- Left wall of a humanoid's torso frame. It carries the arm and the hoist's pull. Inner face at x 90; z from the pelvis top, −y forward.
- Floor: 10 mm thick from z 50; M5 at y −52, 6, 64. Shelf: M4 at y −55, 56, z 370.
- Roof: on z 524; M4 at y −48, 40.
- Front edge, y −62: M4 at z 68, 88, 165, 243, 300, 350, 430. Back edge, y 75: M4 at z 68, 88, 125, 165, 215, 300, 470.
- Shoulder: eight M4 on a 107 circle about y 0, z 460, on the outer face, x 98. A 96 mm drive enters the wall; its leads leave downward.
- Fan: 80 mm, M4 on a 71.5 square about y 6, z 262.
- Battery rails: M3 at y −10, 30, z 80, 305.
- Lifting beam: M6 at y 62, z 488, 512; 4.0 kN.
- Arm: 180 N m peak.
- 10 a year.

Nearly everything in the torso screws to this wall, from five directions, so it is a flat plate milled from 6061-T6, with its edge threads tapped from the sides.

The 8 mm thickness fills the room between frame and shoulder, and leaves 2 mm beside each M4 thread in the edges. The lifting beam's 4.0 kN on two M6 holes gives 42 MPa of bearing pressure.

The arm's 180 N m, tilting the shoulder, pulls the worst of the eight screws with 4 × 180 / (8 × 0.107) = 840 N. They are tapped right through the plate.

The drive passes through a 97 mm hole, and a 25 mm slot below it lets the leads out. Two large windows lighten the plate where nothing is mounted.

A 2 mm groove takes the floor's edge. Loads up and down then pass through the groove's faces, and the screws only hold the floor in.

The model, in CadQuery:

```python
"""Left side plate."""

import cadquery as cq

SLIP = 0.04  # pilots and running fits, on diameter
PITCH = {2: 0.4, 2.5: 0.45, 3: 0.5, 4: 0.7, 5: 0.8, 6: 1, 8: 1.25}
CLEARANCE = {2: 2.4, 2.5: 2.9, 3: 3.4, 4: 4.5, 5: 5.5, 6: 6.6, 8: 9}

MEDIUM_D = 96  # housing
CABLE_SLOT = 25
RIB_CIRCLE, RIBS = 107, 8
FLOOR_Z = 50
SHOULDER_Z = 460

SIDE_X, SIDE_T, FLOOR_GROOVE = 90, 8, 2
FRAME_FRONT, FRAME_BACK, FRAME_TOP = -62, 75, 524
FLOOR_T, SHELF_Z, SHELF_T = 10, 366, 8
SIDE_OUT, SIDE_MID = SIDE_X + SIDE_T, SIDE_X + SIDE_T / 2
FLOOR_TOP = FLOOR_Z + FLOOR_T
SHELF_TOP = SHELF_Z + SHELF_T
RAIL_ZS = (80, 305)
FAN_Y, FAN_Z, FAN = 6, 262, 80
EYE_Y = 62

side = cq.Workplane("YZ", origin=(SIDE_X, 0, 0))
front = cq.Workplane("XZ", origin=(SIDE_MID, FRAME_FRONT, 0))
back = cq.Workplane("ZX", origin=(SIDE_MID, FRAME_BACK, 0))
roof = cq.Workplane("XY", origin=(SIDE_MID, 0, FRAME_TOP))


def panel(y0, y1, z0, z1, thickness=SIDE_T):
    return cq.Workplane(origin=(SIDE_X, y0, z0)).box(thickness, y1 - y0, z1 - z0, centered=False)


def through(points, d):
    return side.pushPoints(points).circle(d / 2).extrude(SIDE_T)


def thread_depth(m, engaged):
    return round(engaged + 1.5 * PITCH[m] + 0.15, 1)


def tapped(face, points, m, engaged):
    """Blind tapped holes for screws that enter by engaged."""
    thread = thread_depth(m, engaged)
    drilled = face.pushPoints(points).circle((m - PITCH[m]) / 2).extrude(-(thread + 2 * PITCH[m]))
    return face.pushPoints(points).circle(m / 2).extrude(-thread).union(drilled)


plate = panel(FRAME_FRONT, FRAME_BACK, FLOOR_Z - 6, FRAME_TOP)
plate = plate.cut(panel(FRAME_FRONT, FRAME_BACK, FLOOR_Z - SLIP, FLOOR_TOP + SLIP, FLOOR_GROOVE))
for z0, z1 in ((96, 212), (310, 356)):
    plate = plate.cut(panel(-40, 56, z0, z1).edges("|X").fillet(12))

# shoulder opening and its cable slot
slot = panel(-CABLE_SLOT / 2, CABLE_SLOT / 2, SHELF_TOP + 6, SHOULDER_Z).edges("|X").edges("<Z").fillet(9)
opening = (
    side.center(0, SHOULDER_Z)
    .circle((MEDIUM_D + 1) / 2)
    .extrude(SIDE_T)
    .union(slot)
    .edges(cq.selectors.BoxSelector((SIDE_X, -20, 405), (SIDE_OUT, 20, 420)))
    .edges("|X")
    .fillet(9)
)
plate = plate.cut(opening)

# fan, with its 71.5 mm pattern
plate = plate.cut(through([(FAN_Y, FAN_Z)], FAN - 4))
plate = plate.cut(side.center(FAN_Y, FAN_Z).rarray(71.5, 71.5, 2, 2).circle(4 / 2).extrude(SIDE_T))

# shoulder collar and rails
plate = plate.cut(
    side.center(0, SHOULDER_Z).polarArray(RIB_CIRCLE / 2, 180 / RIBS, 360, RIBS).circle(4 / 2).extrude(SIDE_T)
)
plate = plate.cut(through([(y, z) for y in (-10, 30) for z in RAIL_ZS], 3))

# floor, shelf and beam
plate = plate.cut(through([(y, FLOOR_Z + FLOOR_T / 2) for y in (-52, 6, 64)], CLEARANCE[5]))
plate = plate.cut(through([(y, SHELF_Z + SHELF_T / 2) for y in (-55, 56)], CLEARANCE[4]))
plate = plate.cut(through([(EYE_Y, z) for z in (488, 512)], CLEARANCE[6]))

# tapped holes in the edges
plate = plate.cut(tapped(roof, [(0, y) for y in (-48, 40)], 4, 8))
plate = plate.cut(tapped(front, [(0, z) for z in (68, 88, 165, 300, 430)], 4, 8))
plate = plate.cut(tapped(front, [(0, z) for z in (243, 350)], 4, 7))
plate = plate.cut(tapped(back, [(z, 0) for z in (68, 88, 125, 165, 215, 300, 470)], 4, 8))

result = plate
```
